The carriage of a floating tabletop is an open box; this part closes the rear of its top.

- Datum: top edge of the carriage's sides; x along the table toward the feet, y across.
- Sides: 20 mm bars, y = ±230 to ±250. The part reaches from a joint at x = −275 to the tail panel, whose outer face is at x = 781.
- Above: a cable trough that moves with the tabletop passes 5 mm over the datum, at y = −160 to −130.
- Brake jaws 44 × 28 mm rise through at x = −20, y = 180. They grip a fin under the tabletop, whose lower edge passes 10 mm over the datum.
- It carries a position sensor with an M18x1 body at x = −120, y = 140, a light fixed cable trough along y = 50, and a cable-tie saddle with an M5 stud at x = −250, y = 54.
- A stop bar stands on it from y = 210 to 250, half over one side, and passes its blows to that side.
- Spilled fluids run over it. 200 a year.

Only 5 mm is free above the sides, so the lid must be thin and have nothing standing up where the trough passes. A 3 mm sheet leaves 2 mm. I choose 5052 aluminium, laser-cut to 1056 × 500 mm and powder-coated: it resists the fluids and one person lifts it easily.

It spans 460 mm between the sides but carries only a sensor, a trough and cables, so it needs no ribs. Countersunk M4 screws into the sides lie flush.

The window for the brake jaws leaves 2 mm all round. Without a rim, spilled fluids would run through that gap onto the brake, so a rubber frame 5 mm wide and 4 mm high stands all round the window. It is cut in one piece from EPDM sheet, so that it has no joint to leak, and glued to the top face after coating, 1 mm back from the window's edge. The brake's fin clears it by 3 mm, and the moving trough passes over the other half of the lid. The sensor's thread is cut in the sheet, and its lock nut secures it. The stop bar's two M8 screws pass through plain holes into the side, so blows go there and not into the sheet. Cut edges are broken by 0.3 mm.

CAD program (FreeCAD, mm):

```python
"""Back lid. The origin is on the floor, under the middle of the table's pedestal; the top edge of the carriage's sides is at z = 928."""

import FreeCAD as App
import Part
from FreeCAD import Vector

EDGE_BREAK = 0.3  # on the cut edges that a hand meets
SHEET_T = 1.5
BEAM = ((-708, 778), (-250, 250), (838, 928))
BEAM_BAR_T = 20
BEAM_LID_T = 3
LID_JOINT_X = -275
SIDE_BEAM = ((-985, 945), (279, 304), (889, 958))
LONG_BRAKE_XY = (-20, 180)
LONG_READER_XY = (-120, 140)
LOOP_LEGS_Y = (-146, 54)
LOOP_ENDS_X = -250
LONG_JAWS = (44, 28)
BRAKE_RIM = (3, 8, 4)  # the rubber frame round the brake's window: from the jaws to its inside and to its outside, and its height
TROUGH = (30, 20, 3)
TROUGH_X = (-235, 680)
LINK = (22, 18)
CLEARANCE = {3: 3.4, 4: 4.5, 5: 5.5, 6: 6.6, 8: 9, 10: 11, 12: 13.5, 16: 18.5, 20: 22}


def middle(span):
    return (span[0] + span[1]) / 2


def size(span):
    return span[1] - span[0]


BEAM_INSIDE, BEAM_LID_Z = BEAM[1][1] - BEAM_BAR_T, BEAM[2][1] + BEAM_LID_T
BAR_Y = BEAM_INSIDE + BEAM_BAR_T / 2
BACK_LID_SCREWS = [(x, s * BAR_Y) for x in (-255, 285, 755) for s in (-1, 1)]
LONG_STOP_SCREWS = [(middle(SIDE_BEAM[0]) + s * 40, BAR_Y) for s in (-1, 1)]
TROUGH_BACK = LINK[0] / 2 + TROUGH[2]
TROUGH_SCREWS = [(middle(TROUGH_X) - 260 * (k - 1.5), LOOP_LEGS_Y[1] + TROUGH_BACK - 18) for k in range(4)]
LID_MOUNT = (LOOP_ENDS_X, LOOP_LEGS_Y[1])


def window_block(margin, radius, z, height):
    """A block round the brake's jaws, that much larger on each side, with rounded upright edges."""
    length, width = (v + 2 * margin for v in LONG_JAWS)
    x, y = LONG_BRAKE_XY
    block = Part.makeBox(length, width, height, Vector(x - length / 2, y - width / 2, z))
    upright = [e for e in block.Edges if abs(e.CenterOfMass.z - z - height / 2) < 1e-3]
    return block.makeFillet(radius, upright)


def drill(d, places):
    """Cylinders through the lid."""
    return [Part.makeCylinder(d / 2, BEAM_LID_T + 2, Vector(x, y, BEAM[2][1] - 1)) for x, y in places]


def countersinks(d, places):
    r, head = CLEARANCE[d] / 2, 1.12 * d
    return [Part.makeCone(r, head, head - r, Vector(x, y, BEAM_LID_Z - (head - r))) for x, y in places]


def break_edges(sheet):
    """Chamfers a sheet's cut edges all round, on both its faces."""
    box = sheet.BoundBox
    mid_z = (box.ZMin + box.ZMax) / 2
    return sheet.makeChamfer(EDGE_BREAK, [e for e in sheet.Edges if abs(e.CenterOfMass.z - mid_z) > 1])


PAN_OUT = 2 * SHEET_T

lid = Part.makeBox(BEAM[0][1] + PAN_OUT - LID_JOINT_X, size(BEAM[1]), BEAM_LID_T, Vector(LID_JOINT_X, BEAM[1][0], BEAM[2][1]))
lid = lid.cut(window_block(2, 2, BEAM[2][1] - 5, BEAM_LID_T + 10))
lid = break_edges(lid)

holes = drill(CLEARANCE[4], BACK_LID_SCREWS) + countersinks(4, BACK_LID_SCREWS)
holes += drill(CLEARANCE[8], LONG_STOP_SCREWS)
# Tapped holes
holes += drill(18, [LONG_READER_XY]) + drill(5, [LID_MOUNT]) + drill(4, TROUGH_SCREWS)
lid = lid.cut(holes)

# the rubber frame is glued on, and drawn as one with the lid
inner, outer, height = BRAKE_RIM
rim = window_block(outer, outer, BEAM_LID_Z, height).cut(window_block(inner, inner, BEAM_LID_Z - 1, height + 2))

result = lid.fuse(rim).removeSplitter()
Part.show(result)
```
